- Keeps spray and dust out of an electronics bay under a cart, between its frame and a flat steel cover screwed on from below.
- Datum: the middle of the screw pattern.
- Twelve M4 screws lie on a 267 x 360 mm rectangle: at x = -133.5, -41.5 and 50.5 with y = ±180, and at x = ±133.5 with y = -118, 0 and 118.
- Each screw enters a nut whose head, 9 mm across and 1 mm high, stands on the frame. The cover stops on these heads. Its screw holes are 5 mm.
- The frame's faces are 20 mm wide along the sides, where both edges are rounded to 3 mm, and 25 mm at the ends.
- Stay within 288 x 378 mm about the datum, where the cover ends.
- It must stay on the cover when that is taken off for repairs.
- 500 a year.

The nut heads fix the gap at 1 mm. Closed-cell foam 1.5 mm thick is squeezed there by a third, soft enough not to bow the cover between screws, and it doesn't soak up water. An adhesive back keeps it on the cover.

It is one closed frame, cut on a steel-rule die, so there are no corner joints to leak. The band is 16 mm wide and centred on the screw line, 283 x 376 mm outside. Along the sides 14 mm of the frame's face is flat, so the band's last 1 mm at each edge lies over the rounding. The gap grows to 1.17 mm there, and the foam is still squeezed by a fifth.

The 11 mm holes clear the nut heads by 1 mm all round. The cover's 5 mm holes let it sit 0.5 mm off its M4 screws, which takes half of that; the other 0.5 mm is for cutting and laying the foam. Holes of 9.5 mm would clear the heads by only 0.25 mm, so foam could be caught on a head by 0.25 mm and hold the cover off. The larger holes leave 2.5 mm of foam on each side, where the smaller would leave 3.25 mm.

The weak places are the two corners at positive x, which have no screw. The seal runs 83 + 62 = 145 mm round them between screws, against 118 mm at most elsewhere. A spray test should look there first.

The model, in build123d:

```python
"""Tray gasket. The origin is the middle of the cover, so the middle of the screw pattern lies at X = 1.5; Z = 0 is the face that sticks to the cover."""

import math
from build123d import *

FOAM_T, FOAM_BAND, FOAM_HOLE = 1.5, 16, 11  # self-adhesive gaskets of closed-cell foam; the holes clear the 9 mm nut heads even when the cover sits 0.5 mm off its screws
RAIL_W = 20
FRAME_W = 380
CHANNEL_X = (-5, 262)  # rear (-X) faces of the two channels that close the bay's ends; these and COVER_X count from the middle of the cart's bed
COVER_X = 141
CHANNEL_NUT, CHANNEL_PITCH, RAIL_PITCH = 14, 118, 92  # the cover's screws: from a channel's rear face, then their pitch across the ends and along the sides
LOW = (Align.CENTER, Align.CENTER, Align.MIN)


def tan(degrees):
    return math.tan(math.radians(degrees))


CHANNEL_HOLES = [(CHANNEL_NUT, k * CHANNEL_PITCH) for k in (-1, 0, 1)]
RAIL_NUTS = [CHANNEL_X[0] + CHANNEL_NUT + k * RAIL_PITCH for k in range(3)]
COVER_SCREWS = ([(x - COVER_X, side * (FRAME_W - RAIL_W) / 2) for x in RAIL_NUTS for side in (-1, 1)]
                + [(web + x - COVER_X, y) for web in CHANNEL_X for x, y in CHANNEL_HOLES])


def boss(places, radius, z_from, z_to, draft=0, mode=Mode.ADD):
    """Round bosses along Z that have the radius at z_from and narrow by the draft toward z_to."""
    tip = radius - abs(z_to - z_from) * tan(draft)
    with Locations(*[(*p, min(z_from, z_to)) for p in places]):
        if draft:
            Cone(*((radius, tip) if z_to > z_from else (tip, radius)), abs(z_to - z_from), align=LOW, mode=mode)
        else:
            Cylinder(radius, abs(z_to - z_from), align=LOW, mode=mode)


def bore(places, d, z_from, z_to, draft=0):
    boss(places, d / 2, z_from, z_to, draft, Mode.SUBTRACT)


def foam_frame(middle, outer, inner, radius):
    with BuildSketch() as frame:
        with Locations(middle):
            RectangleRounded(*outer, radius)
            RectangleRounded(*inner, radius, mode=Mode.SUBTRACT)
    extrude(frame.sketch, FOAM_T)


line = (CHANNEL_X[1] - CHANNEL_X[0], FRAME_W - RAIL_W)  # through the screws
with BuildPart() as gasket:
    foam_frame((sum(CHANNEL_X) / 2 + CHANNEL_NUT - COVER_X, 0), [size + FOAM_BAND for size in line], [size - FOAM_BAND for size in line], 4)
    bore(COVER_SCREWS, FOAM_HOLE, 0, FOAM_T)

result = gasket.part
```
